- Main beam of a low-lift pallet truck's fork; 1200 a year, for warehouse floors with 5 mm sills.
- Datum: steering axis, x toward the tips; depths are from the top face, which is 90 mm above the floor when lowered.
- Pallet openings: 100 mm high, 227 mm wide.
- Goods: 1000 kg per fork, spread from x 510 to 1710. A separate point continues from x 1580.
- Root: lies under a box floor from x 310 to 425. Two 15.9 mm lugs pass up through it at x 355, 51 mm either side of centre. A rod end's nut, 42 mm wide, moves between them.
- Roller lever: 143 mm wide, on a 25 mm pin at x 1175, depth 27.5. The rod pulls 50 kN toward the root there, through two lugs under the top. A 6 mm spring pin, driven in through the top 34 mm outboard of the fork's centre, locks the lever's pin to the outer lug.
- Lowered, the lever's tail hangs to depth 81. The roller, 85 x 100 mm, stands at x 1374 and touches the floor.
- A grease gun reaches the lever's tail pin at x 1167, depth 66, when raised.

A channel, open below, houses lever and rod and still fits the opening. I fold it from 6.35 mm S355, 180 mm wide, which leaves 167 mm inside for the 143 mm lever.

The flanges are 60 mm deep, but 83 mm from the lever's pin to past the roller's axle. There they shield the lever's tail and pass 7 mm above the floor. Ramps of 6° and 3.4° lead them over sills.

Beyond the pin the goods bend the fork with 8.2 N/mm x 535²/2 = 1.17 kN m, or 52 MPa. On the root side the rod adds up to 35 MPa of compression.

The lowered roller reaches 1.4 mm into the top plate, so a window 108 mm wide clears it. A 56 mm slot at the root frees the rod end, and two slots take the lugs. The pin's holes are reamed once the lugs are welded in. A 12 mm hole in each flange admits the grease gun. Everything is symmetrical, so both forks are alike.

The model, in CadQuery:

```python
"""Fork. A folded channel; its top face is at z = 0, and x is the truck's. Beside the roller its flanges are skids: their ramps, of 6 degrees going in
and 3.4 coming out, carry the fork over sills and a pallet's bottom boards, and lever and rod stay above them. The lever's pin bears in both flanges."""

import math
import cadquery as cq

T6 = 6.35
T16 = 15.88
T19 = 19.05
T25 = 25.4
TENON = 40
TENON_FIT = 0.5
LIFT = 125
LEVER_X, LEVER_DROP, LEVER_L, LEVER_ARM, LEVER_TRAIL = 1175, 27.5, 200, 39, 35
ROLLER_D = 85
LEVER_GAP = 102
PIVOT_D = 25
GUN_WAY = 12
SIDE_GAP = 2.5
LUG_GAP = T25 + 2 * SIDE_GAP
CRANK_W = LUG_GAP + 2 * T25
HEEL_W, LEVER_W = CRANK_W + 2 * (SIDE_GAP + T16), LEVER_GAP + T16 + T25
SPRING_PIN_D = 6  # nominal diameter: that of the drilled hole
FORK_W = 180
FORK_DEEP = 60
FORK_TOP = 90 + LIFT
FORK_BEND = 10
FORK_START, HEEL_X, FORK_L = 310, 510, 1220
TIP_L = 150
TIP_DEEP = 45
TIP_X = HEEL_X + FORK_L - TIP_L
SKID_DEEP, SKID_PAST, SKID_EXIT, SKID_NOSE = 83, 24, 390, (14, 66)  # from the lever's pin to so far past the axle; length of the exit ramp; length and depth of the nose
ROD_WINDOW = (56, 392)
ROLLER_WINDOW = (116, 108, 25)
HEEL_TENON_X = 355
BOX_X = (220, 425)


def polar(radius, degrees):
    return cq.Vector(radius * math.cos(math.radians(degrees)), radius * math.sin(math.radians(degrees)))


LEVER_D = cq.Vector(LEVER_X, FORK_TOP - LEVER_DROP)
LEVER_DIP = math.degrees(math.asin((LEVER_D.y - ROLLER_D / 2) / LEVER_L))
LEVER_E = LEVER_D + polar(LEVER_ARM, LEVER_TRAIL - LEVER_DIP - 90)
SKID_X = LEVER_X + math.sqrt(LEVER_L**2 - (LEVER_D.y - LIFT - ROLLER_D / 2) ** 2)  # the roller's axle with the forks down

LEVER_Y = (LEVER_W - T25) / 2
HEEL_LUG_Y, FORK_LUG_Y = (HEEL_W - T16) / 2, LEVER_Y - SIDE_GAP - (T25 + T19) / 2


def mortise(t):
    """The slot for the tenon of a lug that is t thick."""
    return TENON + 2 * TENON_FIT, t + 2 * TENON_FIT


def bar(width, height, radius):
    """A bar as long as the fork, standing on the skids' level, with its upper edges rounded."""
    return (
        cq.Workplane("XY", origin=(FORK_START, 0, -SKID_DEEP))
        .box(TIP_X - FORK_START, width, height, centered=(False, True, False))
        .edges("|X and >Z")
        .fillet(radius)
    )


def window(x, length, width, radius):
    """A rounded opening in the top, centred at x."""
    return cq.Workplane("XY", origin=(x, 0, 0)).rect(length, width).extrude(-T6).edges("|Z").fillet(radius)


half, low = FORK_W / 2, -SKID_DEEP - 1
fore, aft = LEVER_X, SKID_X + SKID_PAST

fork = bar(FORK_W, SKID_DEEP, FORK_BEND + T6).cut(bar(FORK_W - 2 * T6, SKID_DEEP - T6, FORK_BEND))

below = (
    cq.Workplane("XZ")
    .polyline([
        (FORK_START, low), (TIP_X, low), (TIP_X, -TIP_DEEP), (TIP_X - SKID_NOSE[0], -SKID_NOSE[1]), (aft, -SKID_DEEP), (fore, -SKID_DEEP),
        (fore - SKID_EXIT, -FORK_DEEP), (FORK_START, -FORK_DEEP),
    ])
    .close()
    .extrude(half, both=True)
)
pivot = cq.Workplane("XZ").center(LEVER_X, -LEVER_DROP).circle(PIVOT_D / 2).extrude(half, both=True)
# the lever's tail pin is greased here, with the forks raised
gun_way = cq.Workplane("XZ").center(LEVER_E.x, LEVER_E.y - FORK_TOP).circle(GUN_WAY / 2).extrude(half, both=True)
fork = fork.cut(below).cut(pivot).cut(gun_way)

mortises = (
    cq.Workplane("XY")
    .pushPoints([(HEEL_TENON_X, -HEEL_LUG_Y), (HEEL_TENON_X, HEEL_LUG_Y)])
    .rect(*mortise(T16))
    .extrude(-T6)
)
# the outer one takes the spring pin, so both forks are alike
pin_holes = (
    cq.Workplane("XY")
    .pushPoints([(LEVER_X, -FORK_LUG_Y), (LEVER_X, FORK_LUG_Y)])
    .circle(SPRING_PIN_D / 2)
    .extrude(-T6)
)
fork = (
    fork.cut(window(LEVER_X + LEVER_L, *ROLLER_WINDOW))
    .cut(window(FORK_START, 2 * (BOX_X[1] - FORK_START - 5), ROD_WINDOW[0], 20))  # room for the rod's eye and nut
    .cut(mortises)
    .cut(pin_holes)
)

result = fork
```
